- The piece covers four rotors of a 48.5 g indoor toy from above and round the sides, and is the first to hit walls. In level flight the dome, whose top is at 62.4, hits a ceiling first and passes the blow into this piece's hub.
- Datum: centre axis, heights from the floor.
- Rotors: 46 mm across, at x, y = ±29; blades between 38.5 and 43.5, hubs up to 45. Air must reach them.
- A flat hand must not touch a blade.
- Guard posts: tops at 40, radius 68.5 on the diagonals; cups 2.8 wide, 0.9 deep; 1.4 x 6 screws from below, heads bearing at 37.3.
- Sensor snouts: 6 mm round, height 36, middle of each side, radius 59.65 to 60.45, sloped on top. Behind each, a tab 4.4 wide and 1 thick rises to 41.3 at radius 58.55 to 59.55.
- Tower: shoulder at 47.15, neck 18.8 across up to 48.
- Dome: sits at 48; two screws and two pegs, 1.4 mm, at radius 12.4 on the diagonals.
- Receivers look outward over the piece from 54.6 up.
- Shelf box: 135 x 135 mm.
- 200,000 a year.

Blade reach sets the plan: the tips come to 52 mm from the centre in x and y, so the rim runs at about 58 to 60 mm and bulges at the corners to hold the screws. It is a 0.75 mm polypropylene wall, which springs back from a knock.

The top is a grid 0.85 mm thick, with four rings and eight ribs, mostly open to the air. It arches to 53.5 mm. That clears the propeller hubs by over 7 mm and stays 1.1 mm below the receivers' view. The flat hub has a 19 mm hole and lies on the tower's shoulder.

Each corner boss ends in a 2.6 mm spigot, which centres the screw on its post. In the middle of each side hangs an eye with a 6.2 mm hole that snaps over the snout. Two ribs inside trap the tab against the rim, so the long side cannot bow in or out. Four slides in the mould form the eyes and a slot over each.

The part in FreeCAD (millimetres):

```python
"""Upper cage."""

import math
import FreeCAD as App
import Part
from FreeCAD import Vector

WALL = 0.75
DRAFT = 0.7  # degrees
PLAY = 0.1
DIAGONALS = (45, 135, 225, 315)
SIDES = (0, 90, 180, 270)
SCREW_D = 1.4
LONG_SCREW = 6
PILOT_D = 1.1
CLEAR_D = 1.6
BOSS_D = 3
SPIGOT_D, SPIGOT_L = 2.6, 0.8  # round the pilots of the four corner screws
CAGE_SCREW_R, CAGE_SCREW_Z = 68.5, 37.3
RIM_R, RIM_FLAT, RIM_CORNER = 60.5, 58.2, 70.5
RIM_CORNER_ROUND, RIM_WAIST_ROUND, RIM_BOTTOM = 14, 25, 40
CROWN_R, CROWN_TOP, CROWN_AT, CROWN_END = 56, 53.5, 38.6, 54  # the arc that the top is turned from; a cone follows it
GRID_T = 0.85
HUB_R, HUB_HOLE_R, HUB_Z = 14.6, 9.5, 48
RINGS = ((23.7, 1.7), (33.2, 1.2), (44.8, 1.6))  # radius, width
OUTER_RING_R, OUTER_RING_W = 57, 2.2
CROSS_RIB_W, DIAGONAL_RIB_W = 1.8, 3.5
WINDOW_FLAT, WINDOW_CORNER = 56.4, 66.2
BEAD, BEAD_H = 0.2, 1.2  # along the rim's lower edge
BEZEL_W, BEZEL_FROM, BEZEL_TO = 8.4, RIM_R - WALL, RIM_R + BEAD  # an eye under the middle of each side
RIM_SLOT_W, RIM_SLOT_H, RIM_SLOT_Z = 5.5, 0.8, 40.8  # over each eye
RIM_RIB_FROM, RIM_RIB_Y, RIM_RIB_T = 57, 1.6, 0.95
HOLDER_TO = BEZEL_FROM - PLAY
PORT_Z = 36
SNOUT_D = 6
TAB_W, TAB_T, TAB_TOP = 4.4, 1, 41.3  # on each holder, between the rim and its ribs
DOME_BOSS_R = 12.4


def lean(height, angle=DRAFT):
    """What a drafted wall loses over that height."""
    return height * math.tan(math.radians(angle))


def outline(arcs, z=0):
    """A closed wire of arcs, joined by lines where they don't meet.

    Each arc is (distance and angle of its centre, radius, start angle, end angle).
    """
    points = []
    for far, at, r, start, end in arcs:
        x, y = far * math.cos(math.radians(at)), far * math.sin(math.radians(at))
        points.append([Vector(x + r * math.cos(math.radians(a)), y + r * math.sin(math.radians(a)), z)
                       for a in (start, (start + end) / 2, end)])
    edges = []
    for arc, following in zip(points, points[1:] + points[:1]):
        edges.append(Part.Arc(*arc).toShape())
        if arc[2].distanceToPoint(following[0]) > 1e-3:
            edges.append(Part.LineSegment(arc[2], following[0]).toShape())
    return Part.Wire(edges)


def drafted_block(x0, x1, y0, y1, z0, z1):
    """The rectangle lies at z0 and narrows by the draft toward z1, upward or downward."""
    wires = []
    for z, i in ((z0, 0), (z1, lean(abs(z1 - z0)))):
        corners = [(x0 + i, y0 + i), (x1 - i, y0 + i), (x1 - i, y1 - i), (x0 + i, y1 - i), (x0 + i, y0 + i)]
        wires.append(Part.makePolygon([Vector(x, y, z) for x, y in corners]))
    return Part.makeLoft(wires, True, True)


def slab(x0, x1, y0, y1, z0, z1):
    return Part.makeBox(x1 - x0, y1 - y0, z1 - z0, Vector(x0, y0, z0))


def turned(points, x=0):
    """A half section (r, z), revolved about the upright at x."""
    section = Part.makePolygon([Vector(r, 0, z) for r, z in points + points[:1]])
    body = Part.Face(section).revolve(Vector(0, 0, 0), Vector(0, 0, 1), 360)
    return body.translated(Vector(x, 0, 0))


def pilot(z0, z1, x):
    """Pilot hole of a tapping screw that enters at z0: a lead-in, a straight band, then draft."""
    band = z0 + 2 * SCREW_D
    r = PILOT_D / 2
    return turned([(0, z0), (SCREW_D / 2, z0), (r, z0 + 0.25), (r, band), (r - lean(z1 - band), z1), (0, z1)], x)


def spigot(z, x):
    """It hangs from the face at z."""
    return turned([(0, z), (SPIGOT_D / 2, z), (SPIGOT_D / 2, z - SPIGOT_L + 0.3), (SPIGOT_D / 2 - 0.3, z - SPIGOT_L), (0, z - SPIGOT_L)], x)


def around(part, angles):
    return [part.rotated(Vector(0, 0, 0), Vector(0, 0, 1), a) for a in angles]


def corner_centre(flat, corner):
    """Distance and angle of the point at flat along x and at corner along the diagonal."""
    y = corner * math.sqrt(2) - flat
    return math.hypot(flat, y), math.degrees(math.atan2(y, flat))


def rim_outline(z, inset=0):
    waist_far = RIM_R + RIM_WAIST_ROUND
    waist = math.degrees(math.acos((RIM_FLAT + RIM_WAIST_ROUND) / waist_far))
    far, at = corner_centre(RIM_FLAT - RIM_CORNER_ROUND, RIM_CORNER - RIM_CORNER_ROUND)
    side = [
        (0, 0, RIM_R - inset, -waist, waist),
        (waist_far, waist, RIM_WAIST_ROUND + inset, 180 + waist, 180),
        (far, at, RIM_CORNER_ROUND - inset, 0, 45),
        (far, 90 - at, RIM_CORNER_ROUND - inset, 45, 90),
        (waist_far, 90 - waist, RIM_WAIST_ROUND + inset, 270, 270 - waist),
    ]
    return outline([(d, c + a, r, start + a, end + a) for a in SIDES for d, c, r, start, end in side], z)


def drafted_rim(inset, z0, z1):
    """The rim's outline lies at z0 and narrows by the draft up to z1."""
    return Part.makeLoft([rim_outline(z0, inset), rim_outline(z1, inset + lean(z1 - z0))], True, True)


def crown(drop=0):
    """All that lies under the cage's top face, lowered by drop."""
    def height(r):
        return CROWN_TOP - CROWN_R + math.sqrt(CROWN_R**2 - (r - CROWN_AT) ** 2) - drop

    start = CROWN_AT - math.sqrt(CROWN_R**2 - (HUB_Z - CROWN_TOP + CROWN_R) ** 2)
    end, base = RIM_CORNER + 4, RIM_BOTTOM - 5
    edge = height(CROWN_END) - (end - CROWN_END) * math.tan(math.asin((CROWN_END - CROWN_AT) / CROWN_R))
    arc = Part.Arc(*[Vector(r, 0, height(r)) for r in (start, CROWN_AT, CROWN_END)]).toShape()
    points = [(CROWN_END, height(CROWN_END)), (end, edge), (end, base), (0, base), (0, height(start)), (start, height(start))]
    lines = Part.makePolygon([Vector(r, 0, z) for r, z in points])
    return Part.Face(Part.Wire([arc] + lines.Edges)).revolve(Vector(0, 0, 0), Vector(0, 0, 1), 360)


def ring_window(r0, r1, f=1.1):
    """Between two rings, from the cross rib to the diagonal rib."""
    cross, diagonal = CROSS_RIB_W / 2 + f, DIAGONAL_RIB_W / 2 + f
    a0, a1 = [math.degrees(math.asin(cross / r)) for r in (r0 + f, r1 - f)]
    b0, b1 = [45 - math.degrees(math.asin(diagonal / r)) for r in (r0 + f, r1 - f)]
    return outline([
        (r1 - f, a1, f, 270, 360 + a1),
        (0, 0, r1, a1, b1),
        (r1 - f, b1, f, b1, 135),
        (r0 + f, b0, f, 135, 180 + b0),
        (0, 0, r0, b0, a0),
        (r0 + f, a0, f, 180 + a0, 270),
    ])


def corner_window(f=0.6):
    """Outside the outer ring, up to the diagonal rib."""
    r = OUTER_RING_R + OUTER_RING_W / 2
    rib = DIAGONAL_RIB_W / 2 + f
    tip = math.degrees(math.acos((WINDOW_FLAT - f) / (r + f)))
    inner = 45 - math.degrees(math.asin(rib / (r + f)))
    outer = 45 - math.degrees(math.atan2(rib, WINDOW_CORNER - f))
    far, at = corner_centre(WINDOW_FLAT - 5, WINDOW_CORNER - 5)
    return outline([
        (r + f, tip, f, 180 + tip, 360),
        (far, at, 5, 0, 45),
        (math.hypot(WINDOW_CORNER - f, rib), outer, f, 45, 135),
        (r + f, inner, f, 135, 180 + inner),
        (0, 0, r, inner, tip),
    ])


def cage_windows():
    inner = [HUB_R] + [r + width / 2 for r, width in RINGS]
    outer = [r - width / 2 for r, width in RINGS] + [OUTER_RING_R - OUTER_RING_W / 2]
    windows = [Part.makeCylinder(HUB_HOLE_R, CROWN_TOP + 1)]
    for wire in [ring_window(r0, r1) for r0, r1 in zip(inner, outer)] + [corner_window()]:
        window = Part.Face(wire).extrude(Vector(0, 0, CROWN_TOP + 1))
        windows += around(window, SIDES)
        windows += around(window.mirror(Vector(0, 0, 0), Vector(0, 1, 0)), SIDES)
    return windows


def bezel():
    """The plate of an eye, which hangs from the rim."""
    half = BEZEL_W / 2
    arc = Part.Arc(Vector(BEZEL_FROM, -half + 0.05, PORT_Z), Vector(BEZEL_FROM, 0, PORT_Z - half), Vector(BEZEL_FROM, half - 0.05, PORT_Z)).toShape()
    points = [(half - 0.05, PORT_Z), (half + 0.05, RIM_BOTTOM), (-half - 0.05, RIM_BOTTOM), (-half + 0.05, PORT_Z)]
    lines = Part.makePolygon([Vector(BEZEL_FROM, y, z) for y, z in points])
    plate = Part.Face(Part.Wire([arc] + lines.Edges)).extrude(Vector(BEZEL_TO - BEZEL_FROM, 0, 0))
    return plate.common(drafted_block(BEZEL_FROM, BEZEL_TO, -BEZEL_W, BEZEL_W, RIM_BOTTOM, PORT_Z - BEZEL_W))


def bezel_openings():
    """The eye's hole, and the slot in the rim over it."""
    start, end = BEZEL_FROM - 0.4, BEZEL_TO + 1
    return [
        Part.makeCylinder(SNOUT_D / 2 + PLAY, end - start, Vector(start, 0, PORT_Z), Vector(1, 0, 0)),
        slab(start, end, -RIM_SLOT_W / 2, RIM_SLOT_W / 2, RIM_SLOT_Z - RIM_SLOT_H / 2, RIM_SLOT_Z + RIM_SLOT_H / 2),
    ]


def make_cage():
    cage = drafted_rim(0, RIM_BOTTOM, CROWN_TOP + 1).common(crown()).removeSplitter()
    top_edges = [e for e in cage.Edges if all(math.hypot(v.X, v.Y) > RIM_FLAT and v.Z > RIM_BOTTOM + 1 for v in e.Vertexes)]
    cage = cage.makeFillet(0.7, top_edges)
    cage = cage.fuse(drafted_rim(-BEAD, RIM_BOTTOM, RIM_BOTTOM + BEAD_H)).removeSplitter()
    cage = cage.cut(drafted_rim(WALL, RIM_BOTTOM, CROWN_TOP + 1).common(crown(GRID_T)))
    cage = cage.cut(cage_windows())
    # corner bosses, and a pair of ribs at each side, notched for the holder's tab
    boss_r = (BOSS_D + 0.3) / 2
    boss = Part.makeCone(boss_r - lean(8), boss_r, 8, Vector(CAGE_SCREW_R + 0.1, 0, RIM_BOTTOM))
    notch = slab(HOLDER_TO - TAB_T - 2 * PLAY, RIM_R, -TAB_W, TAB_W, RIM_BOTTOM - 1, TAB_TOP + 0.3)
    under = crown(GRID_T / 2)
    added = around(boss.common(under), DIAGONALS)
    for y in (-RIM_RIB_Y, RIM_RIB_Y):
        rib = drafted_block(RIM_RIB_FROM, RIM_R - 0.4, y - RIM_RIB_T / 2, y + RIM_RIB_T / 2, CROWN_TOP - 3, RIM_BOTTOM)
        added += around(rib.cut(notch).common(under), SIDES)
    cage = cage.fuse(added).removeSplitter()
    cage = cage.fuse(around(spigot(RIM_BOTTOM, CAGE_SCREW_R), DIAGONALS)).removeSplitter()
    cage = cage.cut(around(pilot(RIM_BOTTOM - SPIGOT_L, CAGE_SCREW_Z + LONG_SCREW + 0.5, CAGE_SCREW_R), DIAGONALS))
    cage = cage.fuse(around(bezel(), SIDES)).removeSplitter()
    cage = cage.cut([hole for opening in bezel_openings() for hole in around(opening, SIDES)])
    cage = cage.cut(around(Part.makeCylinder(CLEAR_D / 2, 3, Vector(DOME_BOSS_R, 0, HUB_Z - 2)), DIAGONALS))
    return cage.removeSplitter()


result = make_cage()
Part.show(result)
```
